- Starboard half of an underwater gripper that lifts a 42.7 mm, 46 g golf ball from a tub's floor; one a year.
- Datum: its upright pivot and the underside of the plate above. The gripper's centre line runs 15 mm inboard.
- Pivot: 8 mm pin, 20 mm long under the plate, with two flanged plastic bushes, 10 mm outside. Their flanges are 15 mm wide and 1 mm thick, the pin's head 13 mm wide.
- Ball: on the centre line, 92 mm ahead. The tub's floor is 60 mm below the plate. A camera looks down on the ball.
- Drive: a 15-tooth, module 2, 25 degree pinion, 17.6 mm aft and 24.3 mm outboard, 2 N m at stall. The jaw turns a port jaw, pivoted 30 mm inboard, equally and oppositely. Teeth lie 6 to 23 mm below the plate.
- Swing: 45 degrees outward.
- The lift can press both jaws on the floor with 150 N.

A wet ball slips, so the jaw forms half a cage, 104 mm long and 54 mm deep, open above for the camera. Its 5 mm walls are slotted into ribs, so water escapes as it shuts. The side wall stands 3.6 mm off the ball, which forgives a poor aim.

A lip passes under the ball. Its edge is 1.2 mm high and stops 11 mm from the centre line, where the ball's underside is 3 mm off the floor. It thickens to 5.5 mm where it meets the wall.

Pressed on the floor, the jaw takes 75 N, which 92 mm out would wrench the pin with 6.9 N m. Two skids, one at the rear of the cage and one beside the ball, stand 0.5 mm under the plate and pass the push straight up.

Twelve teeth serve both the pinion and the port jaw over the swing. Nylon powder printing makes cage, skids and teeth in one piece; only the bushes' bore is reamed.

CAD program (CadQuery, mm):

```python
"""Driven jaw.

X runs forward and Y to port from the pivot's axis; the underside of the plate above lies at Z = -22.04.
"""

import math
import cadquery as cq

SIDES = (-1, 1)  # starboard, port
SHEET = 3.04  # aluminium sheet
WINDOW_R = 9
HAND_Z = -19
PIVOT_Y = 15
GEAR_MODULE, GEAR_TEETH, PRESSURE_ANGLE, BACKLASH = 2, 15, 25, 0.3
DRIVEN_TEETH = range(-10, 2)
GEAR_Z = (-45, -28)
HUB_D = 17
HUB_Z = (-40.8, -23.3)
SKID_AT, SKID_D, SKID_GAP = (42, 17), 10, 0.5  # a push from below goes through the skids into the plate
RIM_SKID_L = 16  # on the cage's rim, beside the ball
CAGE_Z, CAGE_WALL, JAW_GAP = (-82, -28), 5, 0.3
CAGE_PLAN = [(38, JAW_GAP), (38, 12), (56, 30), (116, 30), (142, 9), (142, JAW_GAP)]  # ahead of the pivot, out from the centre line
RIB_PITCH, RIB_SLOT, FIRST_SLOT = 12, 5.5, -38
REAR_SLOTS, FRONT_SLOTS, REAR_SLOT_X, FRONT_SLOT_X = 3, 4, (57, 83), 112
LIP_IN, LIP_H, LIP_EDGE = 11, 7, 1.2  # scoops the ball and carries it
JAW_ARM = [(0, 8), (22, 6), (39, 4), (39, 13), (48, 22), (0, 24)]
BALL_X = 92
PIN_HEAD_ROOM = 16
JAW_BUSH_D = 10


def polar(r, angle):
    return r * math.cos(math.radians(angle)), r * math.sin(math.radians(angle))


def prism(points, z):
    """An upright prism on a polygon, between two heights."""
    return cq.Workplane("XY", origin=(0, 0, z[0])).polyline(points).close().extrude(z[1] - z[0])


def cylinder(d, z):
    """A cylinder on the pivot's axis, between two heights."""
    return cq.Workplane("XY", origin=(0, 0, z[0])).circle(d / 2).extrude(z[1] - z[0])


def gear_sector(teeth, first):
    """Involute teeth, counted from the one at the first angle."""
    pitch_r = GEAR_MODULE * GEAR_TEETH / 2
    base_r, root_r, tip_r = pitch_r * math.cos(math.radians(PRESSURE_ANGLE)), pitch_r - 1.25 * GEAR_MODULE, pitch_r + GEAR_MODULE

    def involute(r):
        pressure = math.acos(min(1, base_r / r))
        return math.degrees(math.tan(pressure) - pressure)

    at_base = 90 / GEAR_TEETH - math.degrees(BACKLASH / 4 / pitch_r) + involute(pitch_r)
    radii = [base_r + (tip_r - base_r) * k / 4 for k in range(5)]
    sector = cq.Workplane("XY", origin=(0, 0, GEAR_Z[0]))
    for k in teeth:
        mid = first + k * 360 / GEAR_TEETH
        flanks = [[polar(r, mid + s * (at_base - involute(r))) for r in radii] for s in SIDES]
        sector = (
            sector.moveTo(*polar(root_r - 1, mid - at_base))
            .lineTo(*flanks[0][0])
            .spline(flanks[0][1:], includeCurrent=True)
            .lineTo(*flanks[1][-1])
            .spline(flanks[1][-2::-1], includeCurrent=True)
            .lineTo(*polar(root_r - 1, mid + at_base))
            .close()
        )
    return cylinder(2 * root_r, GEAR_Z).union(sector.extrude(GEAR_Z[1] - GEAR_Z[0]))


def jaw(teeth, phase):
    """The port jaw about its pivot: hub, toothed sector, arm, and half of a ribbed cage with its skids."""
    def from_pivot(points):
        return [(x, y - PIVOT_Y) for x, y in points]

    w, back, front = CAGE_WALL, CAGE_PLAN[0][0], CAGE_PLAN[-1][0]
    room = [(x + w if x < BALL_X else x - w, y - w / 2 if y < 20 else y - w) for x, y in CAGE_PLAN]
    room[2], room[3] = (CAGE_PLAN[2][0] + w / 2, room[2][1]), (CAGE_PLAN[3][0] - w / 2, room[3][1])
    wide = CAGE_PLAN[2][1]
    lip = [(LIP_IN, CAGE_Z[0]), (wide, CAGE_Z[0]), (wide, CAGE_Z[0] + LIP_H), (LIP_IN, CAGE_Z[0] + LIP_EDGE)]

    # the corners on the centre line stay sharp
    cage = prism(from_pivot(CAGE_PLAN), CAGE_Z).edges("|Z").edges("not <Y").fillet(WINDOW_R)
    inside = prism(from_pivot(room), CAGE_Z).edges("|Z").edges("not <Y").fillet(WINDOW_R - w)
    scoop = (
        cq.Workplane("YZ", origin=(back, 0, 0))
        .polyline(from_pivot_y(lip))
        .close()
        .extrude(front - back)
        .intersect(cage)
    )
    slots = (
        cq.Workplane("XZ")
        .pushPoints([(sum(REAR_SLOT_X) / 2, FIRST_SLOT - k * RIB_PITCH) for k in range(REAR_SLOTS)])
        .slot2D(REAR_SLOT_X[1] - REAR_SLOT_X[0], RIB_SLOT)
        .pushPoints([(front, FIRST_SLOT + 2 - k * RIB_PITCH) for k in range(FRONT_SLOTS)])
        .slot2D(2 * (front - FRONT_SLOT_X), RIB_SLOT)
        .extrude(wide, both=True)
    )
    skids = (
        cq.Workplane("XY", origin=(0, 0, GEAR_Z[1]))
        .pushPoints(from_pivot([SKID_AT]))
        .circle(SKID_D / 2)
        .pushPoints(from_pivot([(BALL_X, wide - w / 2)]))
        .slot2D(RIM_SKID_L, w - 1)
        .extrude(HAND_Z - SHEET - SKID_GAP - GEAR_Z[1])
    )
    return (
        cage.cut(inside)
        .union(scoop)
        .cut(slots)
        .union(gear_sector(teeth, phase * 360 / GEAR_TEETH - 90))
        .union(prism(from_pivot(JAW_ARM), GEAR_Z))
        .union(skids)
        .union(cylinder(HUB_D, HUB_Z))
        .cut(cylinder(PIN_HEAD_ROOM, (GEAR_Z[0], HUB_Z[0])))
        .cut(cylinder(JAW_BUSH_D, (GEAR_Z[0], HUB_Z[1])))
    )


def from_pivot_y(section):
    return [(y - PIVOT_Y, z) for y, z in section]


result = jaw(DRIVEN_TEETH, 0.5).mirror("XZ")
```
